Design the right-hand propeller of an underwater vehicle's stern thruster, six a year. It turns in a duct of 252 mm bore at 1,600 rpm, both ways, and should give about 1.08 kN from 28 N m; the motor peaks at 45 N m. The shaft seat is 17.97 mm in diameter and reaches 48 mm into the hub, with a key 6 mm wide and 32 mm long that stands 2.5 mm out of it. A 30 mm washer lies in front of the hub, and another behind it under an M12 lock nut. Shaft, key, washers and nut are stainless steel 316. Seawater to 500 m.

Twisted blades on a hub suit investment casting: one wax die serves for years at six a year, and only the bore is reamed and the keyway broached. A356 aluminium is light and casts well, and the foundry heat treats it to T6. In seawater it corrodes against the stainless shaft, worst in the wet gap round the bore. So the bore, the keyway and both ends of the hub are packed with waterproof grease at assembly, and the propeller is drawn off each year to inspect them.

The 1.08 kN calls for a jet of about 4.6 m/s through the duct. A pitch of 250 mm at 1,600 rpm makes 6.7 m/s, which leaves room for slip. Each of the six blades has two equally curved faces, because it must push both ways. They thin from root to tip, and clear the duct by 3 mm. Their edges are 1.6 mm along the axis; square to the blade that is 1.5 mm at the tip and only 0.9 mm near the hub, where they still fill in casting because the blade thickens quickly behind them.

If the blades met the hub in sharp corners, the casting would tear there as it cools and crack under thrust that reverses. So each blade flares at its root, by about 2 mm beside its faces and 1 mm past its thin edges. The blunt corners that the flare leaves on the hub and on the blade are rounded to 2 mm in the wax die.

The hub is 44 mm across and 50 mm long, 2 mm longer than the seat inside it, so the nut clamps it. Its tail narrows to 32 mm, enough for the 30 mm washer, and only over the last 5 mm, so that the flares stand on the full hub. At peak torque the key presses with 5 kN on 65 mm², or 77 MPa, under half of the 165 MPa or so at which A356-T6 yields.

CAD program (CadQuery, mm):

```python
"""Stern right-hand propeller."""

from math import pi
import cadquery as cq

PROP_SEAT = 18
PROP_KEY = (6, 6, 3.5, 32)
HUB_D = 44
HUB_L = 50
BLADES = 6
TIP_GAP = 3
BLADE_EDGE = 1.6
BLADE_ROWS = ((0, 18, 15.5), (0.25, 21, 10.5), (0.5, 25, 6.5), (0.75, 29, 4.5), (1, 31, 3.5))  # span, width, depth
BLADE_ROOT = 15
# Radius, width, depth in the middle and at the edges, and rise, of a root flare's two ends: one is hidden in the hub, the other in the blade
ROOT_FLARE = ((18.5, 21.4, 27.8, 9.4, 15), (25.5, 16, 11, 3, 10.5))
DUCT_BORE = 252
PITCH = 250  # of the propeller


def keyway_top(key, seat):
    return seat / 2 - key[2] + key[1] + 0.3


def blade_rows(hand):
    """Radius, width, depth, and rise from the middle to the edge, of each blade section."""
    tip = DUCT_BORE / 2 - TIP_GAP - 1
    rows = [(BLADE_ROOT + span * (tip - BLADE_ROOT), width, depth) for span, width, depth in BLADE_ROWS]
    return [(r, width, depth, hand * width / 2 * PITCH / (2 * pi * max(r, HUB_D / 2))) for r, width, depth in rows]


def section(r, width, depth, edge, rise):
    """The outline across a blade or a flare at radius r: two arcs, joined by blunt edges."""
    def arc(f):
        return [(y * width / 2, HUB_L / 2 + y * rise + f * (edge if y else depth) / 2) for y in (-1, 0, 1)]
    top, low = arc(1), arc(-1)
    return (
        cq.Workplane("YZ", origin=(r, 0, 0))
        .moveTo(*top[0])
        .threePointArc(top[1], top[2])
        .lineTo(*low[2])
        .threePointArc(low[1], low[0])
        .close()
        .val()
    )


def blade(hand):
    """One blade along x."""
    return cq.Solid.makeLoft([section(r, width, depth, BLADE_EDGE, rise) for r, width, depth, rise in blade_rows(hand)])


def root_flare(hand):
    """Spreads one blade's root on the hub, all the way round. Its blunt corners are rounded to 2 in the wax die."""
    return cq.Solid.makeLoft([section(r, width, depth, edge, hand * rise) for r, width, depth, edge, rise in ROOT_FLARE])


hand = 1
bore_r, hub_r, chamfer = PROP_SEAT / 2, HUB_D / 2, 0.6

part = (
    cq.Workplane("XZ")
    .polyline([
        (bore_r, chamfer),
        (bore_r + chamfer, 0),
        (hub_r, 0),
        (hub_r, HUB_L - 5),
        (hub_r - 6, HUB_L),
        (bore_r + chamfer, HUB_L),
        (bore_r, HUB_L - chamfer),
    ])
    .close()
    .revolve(360, (0, 0, 0), (0, 1, 0))
)

for piece in (blade(hand), root_flare(hand)):
    for i in range(BLADES):
        part = part.union(cq.Workplane(obj=piece).rotate((0, 0, 0), (0, 0, 1), i * 360 / BLADES))

keyway = cq.Workplane("XY").box(
    keyway_top(PROP_KEY, PROP_SEAT), PROP_KEY[0] + 0.02, 3 * HUB_L, centered=(False, True, True)
)

result = part.cut(keyway)
```
